A small toy motor sits nose down in a cup and needs holding from behind. With the centre of its rear face as datum, the can is 20 mm across with flats 15 apart, and a bearing boss of 10 mm stands 2 mm out of that face with the shaft ending 0.5 mm beyond it. One screw post, for an ST2.2 × 8 screw, ends level with the rear face, 13 mm from the axis and square to a flat. A capacitor lies between the two, 0.5 mm below that level. Two fixed ribs, 6.1 mm each side of the axis, end 1.9 mm above the rear face. When the toy falls on its chest, the 17 g motor pushes out with about 30 N. 200,000 a year.

One post means one arm, so the clamp is a ring with a tail: a plain ABS moulding 1.6 mm thick, flat on both sides.

The ring's 10.2 mm bore fits round the motor's bearing boss and leaves the shaft free. Its outside is 14.5 mm, just inside the can's flats, and gives the ribs a surface to meet. The arm is 6 mm wide and passes over the capacitor to a 2.4 mm screw hole.

The arm couldn't hold the motor alone in a fall. With 30 N at 10.9 mm from the screw head's edge, a 6 × 1.6 mm section would see 128 MPa, about three times what ABS bears. But the ribs stand only 0.3 mm off the ring. Bent that far, the arm sees about 14 MPa, and the ribs take the rest. A thicker clamp would only use up that gap.

The part in build123d (millimetres):

```python
"""Motor clamp."""

from math import radians, tan
from build123d import *

CUT = Mode.SUBTRACT
WALL = 1.6
DRAFT = 1
PIN_DRAFT = 0.6
LEAD_IN = 0.3
RUN = 0.2
PLAY = 0.1
SNUG = 0.05
CLEAR_D = 2.4
SHOULDER_Y = 73
MODULE = 0.5
LAST_MODULE = 0.8
STAGES = [(8, 24, MODULE), (10, 25, MODULE), (10, 25, MODULE), (10, 28, LAST_MODULE)]  # pinion, wheel, module
SPANS = [(pinion + wheel) * module / 2 for pinion, wheel, module in STAGES]
CRANK_Y = SHOULDER_Y
SECOND_Y = CRANK_Y - SPANS[2]
FIRST_Y = SECOND_Y - SPANS[1]
MOTOR_Y = FIRST_Y - SPANS[0]
MOTOR_TAIL_D = 10
CLAMP_Y, MOTOR_RING_D = MOTOR_Y + 13, 14.5
CLAMP_W = 6
UP = (Align.CENTER, Align.CENTER, Align.MIN)


def obround(a, b, w):
    with BuildSketch() as outline:
        SlotCenterPoint((Vector(a) + Vector(b)) / 2, b, w)
    return outline.sketch


def drafted(outline, start, end, angle=DRAFT, edge=0, seam=0, mode=Mode.ADD, on=Location(), foot=0):
    """The outline drawn from height start to end, narrowing by the draft; its far edge rounded, its near one chamfered,
    or blended with the radius foot into the wall that it stands on."""
    prism = extrude(outline.face(), abs(end - start), dir=(0, 0, 1), mode=Mode.PRIVATE).solid()
    if angle:
        prism = prism.draft(prism.faces().sort_by(Axis.Z)[1:-1], Plane.XY, angle).solid()
    if edge:
        prism = prism.fillet(edge, prism.faces().sort_by(Axis.Z)[-1].edges())
    if seam:
        prism = prism.chamfer(seam, None, prism.faces().sort_by(Axis.Z)[0].edges())
    if foot:
        sunk = Solid.extrude(Face(outline.face().outer_wire().offset_2d(foot + SNUG)), (0, 0, -PLAY))
        prism = prism.fuse(sunk).solid()
        prism = prism.fillet(foot, holes_in(prism, 0))
    add(on * Pos(Z=start) * (prism if end > start else prism.mirror(Plane.XY)), mode=mode)


def cone(d_start, d_end, start, end, mode=Mode.ADD):
    (low, d_low), (high, d_high) = sorted([(start, d_start), (end, d_end)])
    with Locations((0, 0, low)):
        if d_low == d_high:
            Cylinder(d_low / 2, high - low, align=UP, mode=mode)
        else:
            Cone(d_low / 2, d_high / 2, high - low, align=UP, mode=mode)


def rod(d, start, end, mode=Mode.ADD):
    cone(d, d, start, end, mode)


def toward(start, end):
    return 1 if end > start else -1


def bore(d, mouth, floor, depth=None, entry=0):
    """A cored hole with its lead-in. A long one has its size from the entry's end to that depth, and is drafted before and beyond."""
    way, taper = toward(mouth, floor), 2 * tan(radians(PIN_DRAFT))
    end = mouth + way * depth if depth else floor
    rod(d, mouth, end, CUT)
    cone(d + 2 * LEAD_IN, d, mouth, mouth + way * LEAD_IN, CUT)
    if entry:
        cone(d + entry * taper, d, mouth, mouth + way * entry, CUT)
    if depth:
        cone(d, d - abs(floor - end) * taper, end, floor, CUT)


def holes_in(piece, z):
    """The edges round all that stands on, or is sunk into, the piece's faces at height z."""
    level = piece.faces().filter_by(Plane.XY).filter_by_position(Axis.Z, z - 0.01, z + 0.01)
    return [e for face in level for wire in face.inner_wires() for e in wire.edges()]


with BuildPart() as clamp:
    drafted(obround((0, 0), (0, CLAMP_Y - MOTOR_Y), CLAMP_W), 0, WALL, 0)
    rod(MOTOR_RING_D, 0, WALL)
    bore(MOTOR_TAIL_D + RUN, 0, WALL)
    with Locations((0, CLAMP_Y - MOTOR_Y)):
        rod(CLEAR_D, 0, WALL, CUT)

result = clamp.part
```
